- Rear foot of a 16.7 kg drone that lands vertically on two front legs and this.
- Datum: the front end of the ventral fin's underside, which lies 44 above the ground, is 82 long and about 9 thick at most.
- The fin can take a tang from 8 to 48 behind the datum, up to 18 deep. The slot's width will be cut to suit.
- Load: 100 N upwards at touchdown and 30 N sideways at the ground.
- It may slide forwards over gravel or short grass.
- Wet ground, −10 to +50 °C.
- It sits far behind the balance point, so every gram counts.
- 60 a year.

Sideways load governs: 30 N at the ground bends the skid about the fin. A flat 3 mm plate of 6061-T6 takes it, cut by laser, tumbled and painted.

Weight matters so far aft, so four windows turn the plate into a lattice with bars about 4 to 7 mm wide. Near the windows' upper ends some 19 mm of metal is left across, in three bars. They don't share the load evenly: the rear one stands 28 mm behind the tang, held to it only by a strip 4 to 5 mm high. So the 6 mm middle bar is reckoned alone. The 30 N on a 39 mm lever then gives 130 MPa; at the rear end of the foot it also twists the bar on a 29 mm arm, which makes about 170 MPa in all. That is still below the yield of 240 MPa. The windows have 3 mm corners against cracks.

The tang is 40 mm long and 18 mm high and is bonded into the fin. The foot is flat for 30 mm. Ahead of it the edge rises in a 41 mm radius, so the skid rides over stones when the aircraft slides forwards.

The model, in CadQuery:

```python
"""Tail skid."""

import cadquery as cq

FIN_ROWS = [(44, 754, 836, 0.11), (68, 722, 833, 0.1), (212, 604, 817, 0.07)]  # z, leading edge, trailing edge, thickness of the chord
SKID = 3
SKID_TANG = (762, 802, 62)


def polygon(points, thickness, radius=0):
    body = cq.Workplane("XY").polyline(points).close().extrude(thickness / 2, both=True)
    return body.edges("|Z").fillet(radius) if radius else body


def make_tail_skid():
    """A lattice plate, laid flat with x aft and its height over the ground along y. The brief's datum lies at x = 754, y = 44."""
    (foot, lead, trail, _), (front, rear, top) = FIN_ROWS[0], SKID_TANG
    skid = (
        cq.Workplane("XY")
        .moveTo(trail, foot)
        .lineTo(838, 14)
        .lineTo(838, 8)
        .radiusArc((830, 0), 8)
        .lineTo(800, 0)
        .radiusArc((764, 22), 41)
        .lineTo(lead, foot)
        .lineTo(front, foot)
        .lineTo(front, top)
        .lineTo(rear, top)
        .lineTo(rear, foot)
        .close()
        .extrude(SKID / 2, both=True)
    )
    for window in ([(804, 22), (831, 22), (832, 6), (804, 5)], [(804, 27), (831, 27), (830, 39), (804, 40)],
                   [(770, 22), (798, 22), (798, 5), (781, 11)], [(768, 27), (798, 27), (798, 40), (763, 40)]):
        skid = skid.cut(polygon(window, SKID, 3))
    return skid


result = make_tail_skid()
```
